This piece joins a drone's arm tube to its folding hinge. Distances are from the pivot axis, with the arm locked.

1. Tube: carbon, 25 mm outside. It starts 9.5 mm out; its axis rises 5° outward and passes 3 mm above the pivot.
2. Hinge: a 6 mm bolt through two cheeks, 17 mm apart. They end 6.2 mm ahead of the axis and 6.2 mm below it; from 12.4 mm behind it they reach 15.5 mm down.
3. A level stop, 6 mm below and 12.7 to 21.7 mm behind, takes the thrust: 106 N upward, 439 mm out. Its top is a shim, picked at assembly from 0.2 to 0.8 mm in steps of 0.02 mm, so that the pin in 4 just slides home.
4. A 5 mm cross pin, 14.5 mm behind and 5.5 mm above, keeps the arm from dropping. It withdraws level, by 6.5 mm.
5. The arm folds 90° down, on to a buffer 10 mm behind and 19 to 29 mm below.
6. A 16 × 8.2 mm plug is drawn through, then a lead guide 9.75 mm wide sits over the pivot, on the hinge bolt and on an M3 cross bolt 22 mm out.
7. 360 a year.

Thrust gives 106 × 0.439 = 46.5 N m, and the stop answers with about 3 kN at 15 mm. That calls for aluminium 7075-T6. The collar is turned and bored, then the tongue is milled.

The tongue is 16.8 mm wide, which leaves 0.1 mm to each cheek. A 10 mm gap splits it into two walls of 3.4 mm, for the lead guide; the plug passes a 10 × 22 mm opening behind the tube. The walls are weakest near the stop, where they are 9 mm high and see some 160 MPa.

A flat heel lies on the stop. Above it a ledge runs level, 0.02 mm under the pin and parallel to its travel, so the arm's weight can't wedge the pin or push it out.

The collar is bored to 25.1 mm over 27 mm of tube, for adhesive, with a cross hole for an M3 bolt as a second hold. A small hole shows that the tube has gone in past it. The collar's lower rim is cut away to clear the cheeks.

CAD program (OpenSCAD, mm):

```openscad
/*
Arm socket. The origin lies on the tube's axis, 3 above the pivot; x runs out along the tube, which rises 5 degrees when the arm is locked.
The tongue's heel lies on the hinge's stop. Its ledge is parallel to the cross pin's travel, so that the pin cannot wedge.
*/

$fn = 96;
eps = 0.01;

LEAD_IN = 0.5;
LUG_R = 3.2;
PIVOT_D = 6;
DIHEDRAL = 5;
AXIS_UP = 3;
BLOCK_FRONT = -12.4;
TONGUE_LEAD = 1.2;
HEEL_Z = -6;
LOCK_AT = [-14.5, 5.5];
LOCK_D = 5;
LOCK_PLAY = 0.02;
TONGUE_W = 16.8;
TONGUE_GAP = 10;
TONGUE_R = 18.7;
TONGUE_TOP = 14;
LEDGE_X = -10.5;
CREST_X = -4;
TONGUE_KEEL = [[4.5, -7.5], [9.5, -13]];  // from the pivot; the collar's lower rim is cut away, clear of the hinge's cheeks
COLLAR_D = 30;
COLLAR_FROM = 6.5;
COLLAR_TO = 36.5;
COLLAR_BORE = 25.1;
COLLAR_PIN = 22;
COLLAR_SIGHT = 17;
SIGHT_D = 2.5;
BEAD_D = 31;
BEAD_L = 2;
BEAD_RUN = 1.5;
WIRE_WAY = 22;  // passes the loom's plug
WIRE_WAY_UP = 1;
TUBE_FROM = 9.5;
TUBE_HOLE = 3.2;

function polar(r, angle) = [r * cos(angle), r * sin(angle)];

function turned(point, angle) =
    let (c = cos(angle), s = sin(angle))
    [point.x * c - point.y * s, point.x * s + point.y * c];

// The arc that rounds a corner between its two neighbours.
function rounded(before, corner, after, r, steps = 24) =
    let (
        into = (corner - before) / norm(corner - before),
        out = (after - corner) / norm(after - corner),
        turn = atan2(into.x * out.y - into.y * out.x, into * out),
        start = corner - into * r * tan(abs(turn) / 2),
        centre = start + r * turned(into, 90 * sign(turn))
    )
    [for (i = [0:steps]) centre + turned(start - centre, turn * i / steps)];

// A turned piece, from the (radius, height) corners of half its section.
module turned_part(points) {
    rotate_extrude() polygon(points);
}

// A blind bore from z = 0 down, with its lead-in.
module bore(d, depth) {
    turned_part([[0, eps], [d / 2 + LEAD_IN, eps], [d / 2 + LEAD_IN, 0], [d / 2, -LEAD_IN], [d / 2, -depth], [0, -depth]]);
}

COLLAR_PROFILE = [
    [BEAD_D / 2 - LEAD_IN, COLLAR_TO],
    [BEAD_D / 2, COLLAR_TO - LEAD_IN],
    [BEAD_D / 2, COLLAR_TO - BEAD_L],
    [COLLAR_D / 2, COLLAR_TO - BEAD_L - BEAD_RUN],
    [COLLAR_D / 2, -TONGUE_R - 1]
];

ledge = LOCK_AT.y - LOCK_D / 2 - LOCK_PLAY;
heel_angle = 180 - asin(HEEL_Z / TONGUE_R) - DIHEDRAL;
toe_angle = 180 - asin(ledge / TONGUE_R) - DIHEDRAL;
heel = polar(TONGUE_R, heel_angle);
sole = turned([BLOCK_FRONT + 2, HEEL_Z], -DIHEDRAL);
toe = polar(TONGUE_R, toe_angle);
instep = turned([LEDGE_X, ledge], -DIHEDRAL);
crest = [CREST_X, TONGUE_TOP];
root = [COLLAR_FROM, TONGUE_TOP];

// The side view, from the pivot.
module side() {
    steps = 24;
    polygon(concat(
        [heel, sole],
        rounded(sole, TONGUE_KEEL[0], TONGUE_KEEL[1], LUG_R),
        [
            TONGUE_KEEL[1],
            [TUBE_FROM, -COLLAR_D],
            [2 * COLLAR_TO, -COLLAR_D],
            [2 * COLLAR_TO, COLLAR_D],
            [COLLAR_FROM, COLLAR_D]
        ],
        rounded([COLLAR_FROM, COLLAR_D], root, crest, LUG_R),
        rounded(root, crest, instep, LUG_R),
        rounded(crest, instep, toe, LUG_R),
        [toe],
        [for (i = [1:steps - 1]) polar(TONGUE_R, toe_angle + (heel_angle - toe_angle) * i / steps)]
    ));
}

// the tongue's two walls, chamfered at their tips, with the lead guide between them
module beside_walls() {
    difference() {
        translate([COLLAR_FROM - 2 * TONGUE_R, -COLLAR_D])
            square([2 * TONGUE_R, 2 * COLLAR_D]);
        polygon([
            [COLLAR_FROM + eps, TONGUE_W / 2],
            [TONGUE_LEAD - TONGUE_R, TONGUE_W / 2],
            [-TONGUE_R - 1, TONGUE_W / 2 - TONGUE_LEAD - 1],
            [-TONGUE_R - 1, -(TONGUE_W / 2 - TONGUE_LEAD - 1)],
            [TONGUE_LEAD - TONGUE_R, -TONGUE_W / 2],
            [COLLAR_FROM + eps, -TONGUE_W / 2]
        ]);
    }
    translate([COLLAR_FROM - 2 * TONGUE_R, -TONGUE_GAP / 2])
        square([2 * TONGUE_R, TONGUE_GAP]);
}

difference() {
    intersection() {
        rotate([0, 90, 0])
            turned_part(concat([[0, COLLAR_TO]], COLLAR_PROFILE, [[0, -TONGUE_R - 1]]));
        translate([0, 0, -AXIS_UP])
            rotate([90, 0, 0])
                linear_extrude(2 * COLLAR_D, center = true)
                    side();
    }

    linear_extrude(2 * COLLAR_D, center = true)
        beside_walls();

    translate([COLLAR_TO, 0, 0])
        rotate([0, 90, 0])
            bore(COLLAR_BORE, COLLAR_TO - TUBE_FROM);

    translate([COLLAR_FROM - eps, 0, WIRE_WAY_UP])
        rotate([90, 0, 90])
            linear_extrude(TUBE_FROM - COLLAR_FROM + 2 * eps)
                offset(r = LUG_R)
                    square([TONGUE_GAP - 2 * LUG_R, WIRE_WAY - 2 * LUG_R], center = true);

    translate([0, TONGUE_W / 2, -AXIS_UP])
        rotate([-90, 0, 0])
            bore(PIVOT_D, TONGUE_W + eps);

    translate([COLLAR_PIN, 0, 0])
        rotate([90, 0, 0])
            cylinder(d = TUBE_HOLE, h = 2 * COLLAR_D, center = true);

    translate([COLLAR_SIGHT, 0, 0])
        cylinder(d = SIGHT_D, h = COLLAR_D);
}
```
